A flat lead of four 1.2 mm wires, bonded side by side, leaves a servo's case through a notch, which must be watertight to IP67 and stand grease and tugging. Heights are from the joint between case and lid, distances inward from the case's end face.

The notch is open at the joint, 6.4 mm wide and 3.1 mm high. The lead's centre is at 1.6 mm. Behind the notch the inner wall is round, 8.1 mm in radius about a point 10.25 mm in. Here the notch also interrupts the case's spigot, 0.7 mm deep and 9.25 mm in radius about the same point, which presses an O-ring into the lid. Outside, up to 7 mm is free for guarding the lead where it bends. We need 10,000 a year.

Sealing an open notch takes a soft part that is larger than its hole. This one is nitrile, which stands grease, and its neck is 6.7 × 3.45 mm: 0.3 mm too wide and 0.35 mm too high. Closing the lid squeezes it round the lead, and 0.3 mm chamfers help it enter.

Below the joint the rubber continues the missing piece of spigot, 0.7 mm deep, so the O-ring is pressed all the way round. Inside, a flange 8.4 mm wide and 4 mm high follows the round wall and stops the grommet from being pulled out.

Outside, a sleeve 5.6 mm long tapers from 7.2 × 3.8 to 6.6 × 3.2 mm and supports the lead at its bend. The passage has the lead's own outline, with the valleys between the wires, so no channel is left for water. A blade in the mould forms it.

The model, in FreeCAD:

```python
"""Grommet. A tapered sleeve outside, a neck that is chamfered to enter the notch and carries the spigot on, and a flange inside.

The joint is at z = 6.5, with the lid below it. The case's end face is at x = -20, and x runs inward."""

import math

import FreeCAD as App
import Part
from FreeCAD import Vector

LENGTH = 40
LOWER_JOINT = 6.5
LEAD_IN = 0.3
OUTPUT_X = -9.75
GEAR_ROOM_R = 8.45
BAY_R = 8.1
TONGUE_W = 0.8
TONGUE_H = 0.7
TONGUE_R = GEAR_ROOM_R + TONGUE_W
WIRE_D, WIRE_Z = 1.2, 8.1
WIRE_WEB = 0.4  # the bond between two wires of the flat lead
GROMMET_L, GROMMET_ROOT, GROMMET_TIP, GROMMET_R = 5.6, (7.2, 3.8), (6.6, 3.2), 1
NOTCH_W, NOTCH_H, SQUEEZE_W, SQUEEZE_H = 6.4, 3.1, 0.3, 0.35  # the notch squeezes the rubber round the lead by 16%
FLANGE_W, FLANGE_H, FLANGE_END = 8.4, 4, -16.3


def rounded_rectangle(x, width, height, r):
    """A wire across x, centred on the lead."""
    a, b = width / 2, height / 2
    k = r * (1 - math.sqrt(0.5))

    def p(y, z):
        return Vector(x, y, WIRE_Z + z)

    return Part.Wire([
        Part.LineSegment(p(-a + r, -b), p(a - r, -b)).toShape(),
        Part.Arc(p(a - r, -b), p(a - k, -b + k), p(a, -b + r)).toShape(),
        Part.LineSegment(p(a, -b + r), p(a, b - r)).toShape(),
        Part.Arc(p(a, b - r), p(a - k, b - k), p(a - r, b)).toShape(),
        Part.LineSegment(p(a - r, b), p(-a + r, b)).toShape(),
        Part.Arc(p(-a + r, b), p(-a + k, b - k), p(-a, b - r)).toShape(),
        Part.LineSegment(p(-a, b - r), p(-a, -b + r)).toShape(),
        Part.Arc(p(-a, -b + r), p(-a + k, -b + k), p(-a + r, -b)).toShape(),
    ])


def round_ended(width, r, z, height):
    """A block up to FLANGE_END; its round end toward the notch is centred 10.25 mm in from the case's end face."""
    block = Part.makeBox(BAY_R, width, height, Vector(FLANGE_END - BAY_R, -width / 2, z))
    return block.common(Part.makeCylinder(r, height, Vector(OUTPUT_X, 0, z)))


def lead_section():
    """Four wires, bonded side by side."""
    r, h = WIRE_D / 2, WIRE_WEB / 2
    b = math.sqrt(r**2 - h**2)  # from a wire's centre to where the web meets it

    def p(y, z):
        return Vector(FLANGE_END, y, WIRE_Z + z)

    edges = []
    for side in (-1, 1):
        # the outer wire on this side
        y = side * 1.5 * WIRE_D
        edges.append(Part.Arc(p(y - side * b, h), p(y + side * r, 0), p(y - side * b, -h)).toShape())
        # the inner wires and the webs, below and then above
        for y in (-WIRE_D / 2, WIRE_D / 2):
            edges.append(Part.Arc(p(y - b, side * h), p(y, side * r), p(y + b, side * h)).toShape())
        for y in (-WIRE_D, 0, WIRE_D):
            edges.append(Part.LineSegment(p(y - r + b, side * h), p(y + r - b, side * h)).toShape())
    return Part.Face(Part.Wire(Part.sortEdges(edges)[0]))


sleeve = Part.makeLoft([
    rounded_rectangle(x, *size, GROMMET_R)
    for x, size in ((-LENGTH / 2, GROMMET_ROOT), (-LENGTH / 2 - GROMMET_L, GROMMET_TIP))
], True)

neck_y = (NOTCH_W + SQUEEZE_W) / 2
neck_top = LOWER_JOINT + NOTCH_H + SQUEEZE_H
neck_outline = [
    (-neck_y, LOWER_JOINT),
    (neck_y, LOWER_JOINT),
    (neck_y, neck_top - LEAD_IN),
    (neck_y - LEAD_IN, neck_top),
    (-neck_y + LEAD_IN, neck_top),
    (-neck_y, neck_top - LEAD_IN),
    (-neck_y, LOWER_JOINT),
]
neck = Part.Face(Part.makePolygon([Vector(-LENGTH / 2, y, z) for y, z in neck_outline]))
neck = neck.extrude(Vector(FLANGE_END + LENGTH / 2, 0, 0))

tongue = round_ended(NOTCH_W + SQUEEZE_W, TONGUE_R, LOWER_JOINT - TONGUE_H, TONGUE_H)
flange = round_ended(FLANGE_W, BAY_R, LOWER_JOINT, FLANGE_H)
lead = lead_section().extrude(Vector(-LENGTH / 2, 0, 0))

grommet = sleeve.multiFuse([neck, tongue, flange]).removeSplitter()
grommet = grommet.cut(lead).removeSplitter()

result = grommet
Part.show(result)
```
